When a trap's door drops, this pawl must let the door's tab pass, then return over it unaided and hold the door down until a thumb releases it.

Datum: the pivot, a headed rivet with a 3.5 mm shoulder, 1.9 mm long, on the front face of a post. Seen from the front:

- The post's side face is 15.75 mm to the right and runs straight back from a corner of 3 mm radius. It is the only thing to stop against.
- The tab comes from above. Its right edge is 7.5 mm left of the pivot, give or take 1 mm, and it projects 11 mm from the post's face.
- With the door shut, the tab's top is 12.5 mm below the pivot.
- The animal lifts the tab with 150 N.
- Mud, rain and frost; no lubrication.
- 2,000 a year.

Weight does the returning, so the tail is made the heavy end: it carries an ear folded back round the post. The ear is also the stop both ways. Its face meets the post's side when the pawl is open, and its lower edge when it is locked, 50° apart.

The nose reaches 10.5 mm from the pivot and has a 45° bevel. Open, the bevel stands upright 6.4 mm from the pivot, which clears the tab even with the door 1 mm over. The nose sweeps at most 11.1 mm, so it swings back above the tab's top. Locked, it overlaps the tab by 3.3 mm, 2.3 mm at worst.

The strip is 7 mm wide in 1.5 mm DX51D. At the 3.8 mm pivot hole, 150 N × 8.5 mm / 10.3 mm³ gives 124 MPa. The ear is worked harder and must be tested.

The pawl is laser-cut, folded once and tumbled smooth for the thumb.

CAD program (CadQuery, mm):

```python
"""Front lock pawl."""

from math import cos, radians, sin, tan
import cadquery as cq

FRONT, REAR = -1, 1
SHEET = 1.5
BEND_R = 1.5
CORNER_R = 2
PITCH = 28
MESHES_ACROSS = 8
WIRE = 2.5  # of the cage's mesh; it helps to set where the post's side lies
HALF_W = MESHES_ACROSS * PITCH / 2
COLLAR_OUT = 1.5 * WIRE + SHEET
GUIDE_X = HALF_W + COLLAR_OUT
PAWL_X = 101.5
PAWL_H = 7
PAWL_EAR = 9
PAWL_NOSE, PAWL_LAND = 10.5, 2
PAWL_OPEN = 45
PAWL_SWING = 50
EAR_X, EAR_H = GUIDE_X - PAWL_X, 8
EAR_Z = EAR_X * tan(radians(PAWL_SWING / 2))
PIVOT_HOLE = 3.8


def pawl_outline():
    """About the pivot, as swung open: the strip from its bevelled nose to where the ear's fold begins."""
    half, top, slope = PAWL_H / 2, EAR_Z + EAR_H, radians(PAWL_OPEN)
    nose = [(PAWL_H - PAWL_LAND - PAWL_NOSE, half), (-PAWL_NOSE, PAWL_LAND - half), (-PAWL_NOSE, -half)]
    nose = [(x * cos(slope) - y * sin(slope), x * sin(slope) + y * cos(slope)) for x, y in nose]
    tail = [(EAR_X - BEND_R, EAR_Z), (EAR_X - BEND_R, top), (top / tan(slope) - half / sin(slope), top)]
    return (
        cq.Sketch()
        .polygon([*nose, *tail, nose[0]])
        .vertices("<X")
        .fillet(CORNER_R)
        .reset()
        .vertices(cq.selectors.NearestToPointSelector((*tail[-1], 0)))
        .fillet(PAWL_H)
        .reset()
        .circle(PIVOT_HOLE / 2, mode="s")
    )


end = FRONT

outer_r = BEND_R + SHEET
mid = sin(radians(45))

# ear, with its fold
ear = (
    cq.Workplane("XY", origin=(EAR_X - BEND_R, 0, EAR_Z))
    .moveTo(0, -SHEET)
    .threePointArc((outer_r * mid, BEND_R - outer_r * mid), (outer_r, BEND_R))
    .lineTo(outer_r, PAWL_EAR - SHEET)
    .lineTo(BEND_R, PAWL_EAR - SHEET)
    .lineTo(BEND_R, BEND_R)
    .threePointArc((BEND_R * mid, BEND_R - BEND_R * mid), (0, 0))
    .close()
    .extrude(EAR_H)
    .edges("|X and >Y")
    .fillet(CORNER_R)
)

pawl = cq.Workplane("XZ").placeSketch(pawl_outline()).extrude(SHEET).union(ear)
if end == REAR:
    pawl = pawl.mirror("XZ")

result = pawl
```
